Each blade of a helicopter's tail rotor is turned by a link whose ball joint must be held clear of an aluminium pitch horn. The ball has a 6 mm bore, is 9 mm wide with flat ends 9 mm across, and its centre is 22.5 mm from the horn's face; an M6 screw passes through ball and stand-off into the horn, whose tip is rounded to 21 mm. The link pushes sideways on the ball with up to 1 kN and swings by 13° each way, and 20 are needed a year.

Half the ball's width is 4.5 mm, so the stand-off is 18 mm long. Its two ends have opposite needs.

At the ball the tip is 9 mm across, no wider than the ball's flat, so that the joint's eye can swing. With the 6.2 mm bore this leaves 33 mm², and 10 kN of screw tension presses on it with about 300 MPa. That calls for quenched and tempered 42CrMo4; soft steel would be too near its limit.

At the horn the side load makes 22.5 N m. A 21 mm foot stays closed with about 8 kN of screw tension, where a 10.5 mm one would need nearly 13 kN. It also spreads the pressure on the aluminium.

A slight taper over the first 6 mm and a steeper cone below join the two. The piece is turned, drilled and parted off from bar.

The model, in FreeCAD:

```python
"""Tail horn post. z counts along the blade from the rotor's axis: the tip at the ball lies at 47.5, and the foot, uppermost here, meets the horn's face at 65.5."""

import FreeCAD as App
import Part
from FreeCAD import Vector

wide, land = 9, 9  # ISO 12240-4

hub = 64  # end face of the hub
washer = 1.5
post = 21  # foot of the post on the horn's tip
size = 6  # size of the rod ends
pickup = 43  # where the pitch link meets the horn


def profile(points):
    """Half section of a round piece, from rows of diameter and z."""
    loop = [Vector(d / 2, 0, z) for d, z in points]
    return Part.Face(Part.makePolygon(loop + loop[:1]))


def turned(points):
    return profile(points).revolve(Vector(0, 0, 0), Vector(0, 0, 1), 360)


start, end = pickup + wide / 2, hub + washer
bore = size + 0.2

result = turned([
    (bore, start),
    (land, start),
    (1.75 * size, start + 6),
    (post, end - 4),
    (post, end),
    (bore, end),
])
Part.show(result)
```
